Each wheel of a toy car is a clear, brittle disc, 4.5 mm thick, on a thin steel axle. This part joins the two. One design must serve wheels that are fast on their axle and wheels that run free.

Distances are from the disc's middle:
- Inner side: a sleeve, 2.6 bore and 3.0 outside, ends at 3.75. It must meet this part and not the disc.
- Outer side: on free wheels, a clip of 4 mm diameter begins at 3.25; leave about 0.2 of play.
- Fast axle end: a straight knurl, 2.3 mm over its crests.
- Free axle end: a smooth journal of 2.0 mm.
- The disc's hole can be cut to suit, but must feel no outward pressure.
- Load 28 N, torque 5.2 mN m, no oil.

With four in a car, 8,000 are needed a year.

One bore does both jobs. At 2.2 mm it presses on the 2.3 mm knurl and runs with 0.2 mm of play on the 2.0 mm journal. I mould it in PA6, which stretches over a knurl without cracking and runs dry on steel. The pressure on the journal is only 28 / (2.0 x 6.8) = 2.1 MPa.

The barrel is 4 mm in diameter and 6 long. It passes through the disc and stands out by 1.5 mm, to meet the sleeve. A flange, 5.5 mm across and 0.8 thick, stops it on the disc's outer face and ends 0.2 mm short of the clip.

The barrel slips into the disc and is glued, and a 0.3 mm flat carries the torque. On fast wheels the bush is pressed on the axle before the disc is fitted, so the disc feels nothing of the press. The price is a slight wobble on free wheels, about 0.2 / 6.8 of the wheel's radius.

CAD program (build123d, mm):

```python
"""Hub bush. A keyed barrel that slips into the disc up to its flange.

The origin is the middle of the barrel's inner end, 3.75 inward of the disc's middle, and z points outward.
"""

from build123d import *

LOW = (Align.CENTER, Align.CENTER, Align.MIN)
LEAD_IN = 0.3  # on the barrel's inner end, which enters the disc
HUB_D, HUB_L = 4, 6
HUB_FLANGE_D, HUB_FLANGE_T = 5.5, 0.8
HUB_BORE = 2.2
KEY, KEY_R = 0.3, 1.1  # the flat by which a hub turns its disc, and the radius of its corners
BORE_CHAMFER = 0.15
OVER = Rot(180, 0, 0)


def keyed(diameter):
    """The section of a hub's barrel and of a disc's hole: a circle with a flat toward +x."""
    with BuildSketch() as section:
        Circle(diameter / 2)
        with Locations((diameter / 2, 0)):
            Rectangle(2 * KEY, diameter, mode=Mode.SUBTRACT)
        fillet(section.vertices().group_by(Axis.X)[-1], KEY_R + (diameter - HUB_D) / 2)
    return section.sketch


with BuildPart() as bush:
    extrude(keyed(HUB_D), HUB_L, dir=(0, 0, 1))
    chamfer(bush.faces().sort_by(Axis.Z)[0].edges(), LEAD_IN)
    with Locations((0, 0, HUB_L)):
        Cylinder(HUB_FLANGE_D / 2, HUB_FLANGE_T, align=LOW)
    with Locations(OVER):
        CounterSinkHole(HUB_BORE / 2, HUB_BORE / 2 + BORE_CHAMFER, HUB_L + HUB_FLANGE_T, 90)

result = bush.part
```
